- Joins the left and right legs of a roller table near the floor, and carries one end of the channel under the table's gearmotor.
- The legs are 60 mm square steel tubes with a 3 mm wall. Their facing sides are 1,380 apart. The tie's middle lies 137 above the floor.
- The channel is 65 wide and rests on top, its middle 153 from the right leg's face.
- Worst load: the drive chain pulls the gearmotor upward at peak torque, with 4.5 kN on this tie. The chain runs 149 nearer to the leg than the channel's middle, and the channel passes that lever on. The chain leans 28° from upright, so it also pulls this tie sideways, along the table, with 1.4 kN. At rest some 0.4 kN presses down.
- Two per table, 60 a year, in a hall that is hosed down.

The chain's pull is the real load here, ten times the motor's weight and in the other direction. The chain pulls almost in line with the leg's face, so nearly all of the force goes into that leg, and the bending moment beside the channel is 4,500 × 153 = 0.69 kNm. The sideways pull adds 1,400 × 153 = 0.21 kNm in the level plane.

I use 50 x 50 x 4 square tube. Its section modulus of about 9.5 cm³, the same both ways, gives 72 + 23 = 95 MPa at a corner, so plain S235 is ample even with the load reversing at each start. At 50 it is narrower than the 60 mm leg, so a fillet weld fits all round each end. The flat top gives the channel a seat.

The piece is sawn square to 1,380 and has no holes, which leaves nowhere for water to enter once both ends are welded shut. It is painted with the frame.

CAD program (CadQuery, mm):

```python
"""Table tie."""

import cadquery as cq

# w, h, wall: stock along X has w along Y, along Y w along Z, along Z w along X
TIE = (50, 50, 4)
TABLE_LEG = (60, 60, 3)
TABLE_LEG_X = 720

w, h, wall = TIE
corner_radius = wall + 1
length = 2 * TABLE_LEG_X - TABLE_LEG[0]
plane = "YZ"

bore = (
    cq.Workplane(plane)
    .box(w - 2 * wall, h - 2 * wall, length)
    .edges("|X")
    .fillet(corner_radius - wall)
)

result = (
    cq.Workplane(plane)
    .box(w, h, length)
    .edges("|X")
    .fillet(corner_radius)
    .cut(bore)
)
```
